Design the forearm beam of a lifting exoskeleton, from the elbow to just short of the clamp. Datum is the elbow axis, x forward, z up with the forearm hanging.

The elbow's fork is 42 mm wide inside, with a 15 mm pin in two 30202 bearings. Two wrist plates lie against the beam's sides, 33 mm apart, with M8 holes at z = -190 and -210 and 8 mm dowel holes at z = -174 and -226, all at x = 0. The clamp's barrel begins at z = -236. A cable collar sits on the front face, x = 18, with M3 screws at z = -227, 11 mm to each side.

The elbow's rod end, 28 mm across, comes close behind the hub: near (-35, -35) with the arm straight, higher when bent. Through the wrist plates its cylinder puts up to 7.9 kN along the beam; with the hand jammed, the beam also carries 2.2 kN across. A sensor bracket mounts beside the hub, 41 mm from the axis and 12° forward of the beam, with two M3 screws and two 3 mm dowels. Six a year.

Bearing seats and wrist faces have to agree, so hub and beam are one piece of 7075-T6, milled from both sides, tumbled and anodised.

The hub is 40 mm wide and leaves 1 mm to each fork cheek. The beam is 33 mm thick to fill the wrist plates' gap, 36 mm deep, and ends at z = -235, 1 mm from the clamp's barrel. Radii of 20 mm blend it into the hub.

A window 22 mm wide and 104 mm long lightens it and leaves two 7 mm walls. The cross load sets them: 1.1 kN on each wall over half the window is 57 N·m, or about 210 MPa. Overall bending and the thrust add some 55 MPa, which 7075 carries.

A 20 mm radius hollow behind the hub clears the rod end when the arm is straight, and a flat on the hub's rear clears it when bent. Bracket holes are on both sides, so one beam fits either arm. The wrist dowel holes are reamed 0.03 mm under size to keep their dowels.

CAD program (build123d, mm):

```python
"""Forearm."""

import functools
import math
from build123d import *

PITCH = {2.5: 0.45, 3: 0.5, 4: 0.7, 5: 0.8, 6: 1, 8: 1.25, 10: 1.5, 12: 1.75}
CLEAR = {2.5: 2.7, 3: 3.4, 4: 4.5, 5: 5.5, 6: 6.6, 8: 9, 10: 11}
LEAD_IN = 0.5
CUP_GRIP = 0.03
DOWEL_GRIP = 0.03  # the piece that keeps a hardened dowel is reamed so much under size, the one that comes off it H7
SMALL = dict(name="Small", number="30202", bore=15, outer=35, width=11.75, cup=10, hub=44, wide=40, cheek=10, head=6, thread=12, nut=(22, 4), shim=0.5)
PROUD, SHIELD_T = 1, 0.3  # between hub and cheek; a Nilos ring's sheet
SMALL_HUB, SMALL_FORK = SMALL["hub"] / 2, SMALL["wide"] / 2 + PROUD
TANG = 16.5
SHORT_REACH = 41
BRACKET_PIN, BRACKET_PIN_DEPTH = 3, 5
ELBOW_BRACKET_LEAN = 12
DOWEL = 8
FOREARM_DOWELS = [(0, -174), (0, -226)]
FOREARM_SCREWS = [(0, -190), (0, -210)]
WRIST_SCREWS = (-246, -268)
FOREARM_HALF = 18
COLLAR_Z = -227
COLLAR_SCREWS = (-11, 11)
X, Y, Z = Vector(1, 0, 0), Vector(0, 1, 0), Vector(0, 0, 1)
BOTH = (1, -1)
CUT = Mode.SUBTRACT
hole_table = []  # the holes of the piece in hand, as on its drawing


def around(items):
    """Each item with the one that follows it."""
    return zip(items, [*items[1:], items[0]])


def polar(radius, degrees, centre=(0, 0)):
    return centre[0] + radius * math.cos(math.radians(degrees)), centre[1] + radius * math.sin(math.radians(degrees))


def arcs_and_lines(arcs):
    """A face from arcs (start, middle, end), joined by lines."""
    edges = []
    for (start, middle, end), following in around(arcs):
        if (start - end).length > 1e-6:
            edges.append(Edge.make_three_point_arc(start, middle, end))
        if (end - following[0]).length > 1e-6:
            edges.append(Edge.make_line(end, following[0]))
    return Face(Wire(edges))


def outline(corners, radius=0):
    """A polygon of (u, v) or (u, v, corner radius)."""
    points, arcs = [Vector(*c[:2]) for c in corners], []
    for k, (p, following) in enumerate(around(points)):
        r = corners[k][2] if len(corners[k]) > 2 else radius
        a, b = (points[k - 1] - p).normalized(), (following - p).normalized()
        half = math.radians(a.get_angle(b)) / 2
        arcs.append((p + a * (r / math.tan(half)), p + (a + b).normalized() * (r / math.sin(half) - r), p + b * (r / math.tan(half))) if r else (p, p, p))
    return arcs_and_lines(arcs)


def oblong(u0, u1, v0, v1, radius=0):
    return outline([(u0, v0), (u1, v0), (u1, v1), (u0, v1)], radius)


def disc(radius, centre=(0, 0)):
    return Face(Wire.make_circle(radius, Plane(origin=(*centre, 0))))


def blended(faces, radius):
    """Faces joined into one, with a radius where they meet."""
    face = faces[0].fuse(*faces[1:]).clean().faces()[0]
    ends = [(e.position_at(t), e.tangent_at(t)) for e in face.edges() for t in (0, 1)]
    ways = lambda v: [way for at, way in ends if (at - Vector(v)).length < 1e-4]
    return face.fillet_2d(radius, [v for v in face.vertices() if ways(v)[0].cross(ways(v)[1]).length > 0.02])


def laid(face, axis, at):
    """A sketch across an axis: (y, z) across x, (x, z) across y, (x, y) across z."""
    return {"x": Plane.YZ.offset(at), "y": Plane.XZ.offset(-at), "z": Plane.XY.offset(at)}[axis] * face


def prism(face, axis, start, end, mode=Mode.ADD):
    return extrude(laid(face, axis, min(start, end)), abs(end - start), dir={"x": X, "y": Y, "z": Z}[axis], mode=mode)


def peg(at, way, d, length, mode=Mode.ADD):
    return extrude(Plane(at, z_dir=way) * disc(d / 2), length, dir=way, mode=mode)


def hole(kind, at, into, d, depth, section, **more):
    hole_table.append(dict(kind=kind, at=tuple(Vector(at)), into=tuple(into), d=d, depth=depth, **more))
    revolve(Plane(at, z_dir=into).location * (Plane.XZ * outline(section)), Axis(at, into), mode=CUT)


def drilled(at, into, d, depth, through=True, countersink=0):
    mouth = [(countersink / 2, 0), (d / 2, (countersink - d) / 2)] if countersink else [(d / 2, 0)]
    hole("drill", at, into, d, depth, [(0, 0), *mouth, (d / 2, depth), (0, depth + (0 if through else 0.3 * d))], through=through, countersink=countersink)


def reamed(at, into, d, depth, through=True, flat=False):
    pilot, drill_depth = round(d - 0.2, 1), depth + (0 if through else 0.6 if flat else 1)
    floor = [(0, depth)] if through else [(pilot / 2, depth), (pilot / 2, drill_depth), (0, drill_depth + (0 if flat else 0.3 * pilot))]
    hole("ream", at, into, d, depth, [(0, 0), (d / 2 + 0.3, 0), (d / 2, 0.3), (d / 2, depth), *floor],
         through=through, pilot=pilot, drill_depth=drill_depth, countersink=d + 0.6, flat=flat)


def tapped(at, into, d, depth, through=False, pitch=None, flat=False):
    pitch = pitch or PITCH[d]
    pilot, drill_depth = round(d - pitch + 0.01, 1), depth + (0 if through else 2 * pitch)
    floor = [(0, depth)] if through else [(pilot / 2, depth), (pilot / 2, drill_depth), (0, drill_depth + (0 if flat else 0.3 * pilot))]
    hole("tap", at, into, d, depth, [(0, 0), (d / 2, 0), (d / 2, depth), *floor], through=through, pitch=pitch, pilot=pilot, drill_depth=drill_depth, flat=flat)


def seat_depth(size):
    return size["width"] + SHIELD_T + size["shim"] - PROUD


def bearing_seats(size, centre, axis):
    """Two N7 seats with a shoulder between them."""
    r, depth = (size["outer"] - CUP_GRIP) / 2, seat_depth(size)
    peg(Vector(centre) - axis * size["wide"] / 2, axis, size["outer"] - 6, size["wide"], CUT)
    for s in BOTH:
        hole("seat", Vector(centre) + axis * s * size["wide"] / 2, axis * -s, 2 * r, depth, [(0, 0), (r + LEAD_IN, 0), (r, LEAD_IN), (r, depth), (0, depth)], through=False)


def on_y(points, y):
    return [(x, y, z) for x, z in points]


def on_x(points, x):
    return [(x, y, z) for y, z in points]


def bracket_screws(reach, angle=0, centre=(0, 0)):
    return [polar(reach + step, angle, centre) for step in (-4, 4)]


def bracket_pins(reach, angle=0, centre=(0, 0)):
    return [polar(5.5, angle + turn, polar(reach, angle, centre)) for turn in (-90, 90)]


def bracket_seat(on, face, into, *place):
    """Screw and dowel holes for a board bracket."""
    for at in on(bracket_screws(SHORT_REACH, *place), face):
        tapped(at, into, 3, 11)
    for at in on(bracket_pins(SHORT_REACH, *place), face):
        reamed(at, into, BRACKET_PIN, BRACKET_PIN_DEPTH, through=False)


def plate_holes(axis, thickness, ream=(), clear=(), tap=()):
    """Through holes, as (size, points), in a plate that lies across the axis, about its middle plane."""
    on, into = {"x": (on_x, -X), "y": (on_y, -Y)}[axis]
    for sizes, cut in ((ream, reamed), (clear, lambda at, way, d, t: drilled(at, way, CLEAR[d], t)), (tap, functools.partial(tapped, through=True))):
        for d, points in sizes:
            for at in on(points, thickness / 2):
                cut(at, into, d, thickness)


with BuildPart() as arm:
    prism(blended([disc(SMALL_HUB), oblong(-FOREARM_HALF, FOREARM_HALF, WRIST_SCREWS[0] + 11, 0, 3)], 20), "y", -TANG, TANG)
    prism(disc(SMALL_HUB), "y", -SMALL["wide"] / 2, SMALL["wide"] / 2)
    prism(oblong(-11, 11, -162, -58, 10), "y", -TANG, TANG, CUT)
    prism(disc(20, (-35, -35)), "y", -TANG, TANG, CUT)  # the rod end lies here when the arm is straight
    prism(oblong(-30, 1 - SMALL_HUB, -15, 15), "y", -SMALL_FORK, SMALL_FORK, CUT)  # and passes here when it is bent
    bearing_seats(SMALL, (0, 0, 0), Y)
    plate_holes("y", 2 * TANG, ream=[(DOWEL - DOWEL_GRIP, FOREARM_DOWELS)], tap=[(8, FOREARM_SCREWS)])
    for s in BOTH:
        bracket_seat(on_y, s * TANG, Y * -s, ELBOW_BRACKET_LEAN - 90)
    for y in COLLAR_SCREWS:
        tapped((FOREARM_HALF, y, COLLAR_Z), -X, 3, 8)

result = arm.part
```
